Turning half of a rotary valve, 300 a year. It joins a refrigerator's cylinder port to helium supply (22 bar) and return (7 bar) in turn. Depths are from its rubbing face.

- **Stator:** PEEK, 35 mm across, renewable. Supply enters through its 8 mm centre; the 7 mm cylinder port lies 11 mm below the axis.
- **Timing:** 120 rpm, anticlockwise seen on the face. Supply opens 35° before the crank pin's lowest point, return 35° before its highest. Each stays open about 150°, never both.
- **Return gas** leaves through the back.
- **Bearing 6907:** 35 mm bore, inner ring 41 mm outside, at 3.5 to 13.5 mm.
- **Drive:** 9 mm sleeve on the crank pin, 12.5 mm off axis, reaching in from behind to 9.5 mm. The two shafts may be slightly out of line.
- **Room:** 48 mm bore round the face; moving yoke at 17 mm.
- **Thrust:** up to 1.5 MPa × 716 mm² + 170 N spring = 1,244 N.
- Dry helium, unlubricated.

The stator is the part to renew, so this face must outlast it: 440C, turned and milled, then hardened, ground and lapped.

Two recesses, 6 mm wide and 5 mm deep, lie on the port's 11 mm radius. Each spans 81° between its end centres. The 7 mm port overlaps them for another 34° at each end, which gives 150°. The land between them is 10.7 mm long and covers the port completely.

The supply recess opens into the centre and trails the crank pin by 40°, so it starts to open 75 − 40 = 35° early. The return recess lies opposite. Three 5.8 mm holes take its gas out at the back, with 79 mm² against the port's 38.

The hub is 35.01 mm for a light press in the bearing. A 39 mm disc passes the thrust to the inner ring and stays clear of the outer one. The drive slot is 9.3 mm wide and open at the rim, so a small misalignment slides along it instead of loading the bearing.

The model, in FreeCAD:

```python
"""Valve rotor.

Z runs from the back, at 0, to the rubbing face, at 15. The crank pin lies toward +X.
SHOULDER_X, ROTOR_X and FACE_X are places along the shaft, counted from the yoke's middle.
"""

from math import cos, radians, sin

import FreeCAD as App
import Part
from FreeCAD import Vector

EDGE = 0.5
SHOULDER_X = 9.5
THROW = 12.5
BEARING_D = 35
BEARING_W = 10
ROTOR_D = 39
ROTOR_X = 8
FACE_X = 23
DRIVE_D = 9
DRIVE_SLOT_W = 9.3
DRIVE_SLOT_H = 6.5
PORT_R = 11
INLET_D = 8
KIDNEY_W = 6
KIDNEY_H = 5
KIDNEY_ARC = 81
WINDOW_D = 5.8
LEAD_ANGLE = 35
SUPPLY_ANGLE = LEAD_ANGLE - 75  # a way stays open for 150 degrees
WINDOW_ANGLES = [SUPPLY_ANGLE + 180 + k * KIDNEY_ARC / 2 for k in (-1, 0, 1)]
ROTOR_L, HUB_L = FACE_X - ROTOR_X, SHOULDER_X + BEARING_W - ROTOR_X
RELIEF_D = BEARING_D - 1.2
# half section as (diameter, z)
ROTOR = [
    (0, 0),
    (BEARING_D + 0.01 - 2 * EDGE, 0),
    (BEARING_D + 0.01, EDGE),
    (BEARING_D + 0.01, HUB_L - 2),
    (RELIEF_D, HUB_L - 2),
    (RELIEF_D, HUB_L),
    (ROTOR_D, HUB_L),
    (ROTOR_D, ROTOR_L),
    (0, ROTOR_L),
]
Z = Vector(0, 0, 1)


def polar(r, angle, centre=Vector(0, 0, 0)):
    return centre + Vector(r * cos(radians(angle)), r * sin(radians(angle)), 0)


def turned(outline):
    points = [Vector(d / 2, 0, z) for d, z in outline]
    return Part.Face(Part.makePolygon(points + points[:1])).revolve(Vector(0, 0, 0), Z, 360)


def kidney(angle):
    """An arc slot with round ends, centred on the angle."""
    start, end = angle - KIDNEY_ARC / 2, angle + KIDNEY_ARC / 2
    inner, outer = PORT_R - KIDNEY_W / 2, PORT_R + KIDNEY_W / 2
    arcs = [
        Part.Arc(polar(outer, start), polar(outer, angle), polar(outer, end)),
        Part.Arc(polar(outer, end), polar(KIDNEY_W / 2, end + 90, polar(PORT_R, end)), polar(inner, end)),
        Part.Arc(polar(inner, end), polar(inner, angle), polar(inner, start)),
        Part.Arc(polar(inner, start), polar(KIDNEY_W / 2, start - 90, polar(PORT_R, start)), polar(outer, start)),
    ]
    return Part.Face(Part.Wire([a.toShape() for a in arcs])).extrude(Vector(0, 0, KIDNEY_H))


def at_height(shape, z):
    return [e for e in shape.Edges if abs(e.CenterOfMass.z - z) < 1e-4]


rotor = turned(ROTOR)
relief_edges = [e for e in rotor.Edges if isinstance(e.Curve, Part.Circle) and abs(e.Curve.Radius - RELIEF_D / 2) < 1e-4]
rotor = rotor.makeFillet(EDGE, relief_edges)

# kidneys, with the inlet and its channel to the supply kidney
channel = Part.makeBox(PORT_R, KIDNEY_W, KIDNEY_H, Vector(0, -KIDNEY_W / 2, 0))
channel.rotate(Vector(0, 0, 0), Z, SUPPLY_ANGLE)
inlet = Part.makeCylinder(INLET_D / 2, KIDNEY_H)
supply = kidney(SUPPLY_ANGLE).multiFuse([channel, inlet]).removeSplitter()
exhaust = kidney(SUPPLY_ANGLE + 180)
for pocket in (supply, exhaust):
    pocket.translate(Vector(0, 0, ROTOR_L - KIDNEY_H))
    rotor = rotor.cut(pocket)

# drive slot, open to the rim
drive_slot = Part.makeCylinder(DRIVE_SLOT_W / 2, DRIVE_SLOT_H, Vector(THROW - 1, 0, 0))
drive_slot = drive_slot.fuse(
    Part.makeBox(DRIVE_D, DRIVE_SLOT_W, DRIVE_SLOT_H, Vector(THROW - 1, -DRIVE_SLOT_W / 2, 0))
).removeSplitter()
rotor = rotor.cut(drive_slot)

slot_edges = [e for e in at_height(rotor, DRIVE_SLOT_H) if e.CenterOfMass.x < BEARING_D / 2 - 1]
rotor = rotor.makeFillet(EDGE, slot_edges)

# floor edges of the pockets, inside the relief
floor_edges = [
    e for e in at_height(rotor, ROTOR_L - KIDNEY_H)
    if all(Vector(v.X, v.Y, 0).Length < BEARING_D / 2 - 1 for v in e.Vertexes)
]
rotor = rotor.makeFillet(EDGE, floor_edges)

for angle in WINDOW_ANGLES:
    rotor = rotor.cut(Part.makeCylinder(WINDOW_D / 2, ROTOR_L, polar(PORT_R, angle)))

result = rotor
Part.show(result)
```
